Status light shines out of a cabinet through a field of small holes, 71 mm wide and 371 mm high, in a steel panel. Behind the panel we need something that spreads the light of an LED bar (24 × 390 mm, 5 W), which is stuck to its back, and that also keeps dust out of the holes. It hangs on two M4 studs on the field's centre line, 208 mm above and below the middle. Each stud has a foot 5.5 mm across and 1 mm high, and takes a 9 mm washer and a nylon lock nut. The flat behind the panel is 114 mm wide. The hall is at 5 to 40 °C, and 240 pieces are needed a year.

The part has to pass light, lie flat and survive changes of temperature between two fixed studs. Translucent acrylic sheet, 3 mm thick, does this, and the laser leaves it finished in one cut.

At 96 × 440 mm it overlaps the hole field by more than 12 mm at each side, and leaves 9 mm to each edge of the flat.

With one bar the sheet does not light the whole field. The holes stand in four columns 21 mm apart, so the outer ones are centred 31.5 mm from the centre line, but the bar reaches only 12 mm. It lies against the sheet, and light that enters acrylic runs at 42° to the square at most: across 3 mm it gets less than 3 mm sideways, and only faint scattered light goes further. The lamp's designer is therefore asked for two such bars, 10 W together, which shine over their full width and are stuck on with their middles 21 mm to each side of the centre line. Each covers 9 to 33 mm from that line. With the 2.7 mm that light gets sideways, it lights 6.3 to 35.7 mm, and the field ends at 35.5 mm. The strip between the bars stays dim, but only the rims of the largest inner holes and one 4 mm slot that joins two holes lie there. The sheet has room for both bars: 15 mm are left beside them, and about 8 mm between their ends and the studs' washers.

Acrylic grows more than steel: over 416 mm and 40 K the difference is about 416 × 0.000058 × 40 = 1 mm. Round holes that fit the studs would crack it or bow it. The two holes are therefore slots, 7.5 mm long and 5.8 mm wide. They pass over the studs' 5.5 mm feet and leave 2 mm of play lengthwise. The lock nuts are turned only until the washers touch the sheet, because a tightened nut would hold it fast and bow it all the same. The corners have a 3 mm radius.

CAD program (CadQuery, mm):

```python
"""Diffuser."""

import cadquery as cq


def both(value):
    return (-value, value)


DIFFUSER = (96, 440, 3)
DIFFUSER_STUDS = 208
DIFFUSER_SLOT = (7.5, 5.8)


def make_diffuser():
    """Its slots let the acrylic grow."""
    return (
        cq.Workplane("XY")
        .rect(*DIFFUSER[:2])
        .extrude(DIFFUSER[2])
        .edges("|Z")
        .fillet(3)
        .pushPoints([(0, y) for y in both(DIFFUSER_STUDS)])
        .slot2D(*DIFFUSER_SLOT, angle=90)
        .cutThruAll()
    )


result = make_diffuser()
```
